- Guides the upper end of a screwdriver's bit shaft inside a steel tube.
- Shaft: 7.95 mm in diameter, hardened and ground. It turns at up to 1,000 rpm and slides about 47 mm in every cycle.
- Seat: a bore reamed to 10 mm, 31 mm deep from the tube's open end, with a small chamfer at its mouth. Nothing may stand out of the tube.
- Side load: about 12 N, from the bent joint above.
- The shaft must run without shake, as it centres a bit on a small screw recess.
- Dry workshop air.
- Two in each machine, 240 a year.

A plain sleeve copes with turning and sliding together, which a ball bearing of this size would not. Phosphor bronze suits the hardened shaft. At 12 N on 7.95 x 30 mm the pressure is 0.05 MPa, and the surface speed is 0.42 m/s, so wear should be slow as long as the bore is greased. Solid phosphor bronze does not lubricate itself, and run dry it would soon wear loose: smear the bore with grease before the shaft goes in, and again at each service.

The length of 30 mm uses nearly the whole seat and keeps the shaft from tilting. The outside is 10.04 mm, 0.04 mm tight in the seat, so friction alone holds the bush. Pressing it in closes the bore by about 0.03 mm. The bore is therefore turned to 8.02 mm and ends near 7.99 mm, which leaves the shaft 0.04 mm of play.

Bore and outside are turned in one holding, so that they share an axis. One end tapers outside to start it in the seat; the other has a small chamfer in the bore to lead the shaft in.

The model, in OpenSCAD:

```openscad
// Shaft bush.

$fn = 96;

bush_bore = 8.02; // closes by 0.03 as the bush is pressed in

// A profile of [diameter, z], revolved about z.
module turned(profile) {
    rotate_extrude()
        polygon([for (c = profile) [c[0] / 2, c[1]]]);
}

bore = bush_bore;
seat = 10;
length = 30;

d = seat + 0.04;

turned([
    [bore, 0],
    [d - 0.6, 0],
    [d, 0.6],
    [d, length],
    [bore + 0.6, length],
    [bore, length - 0.3]
]);
```
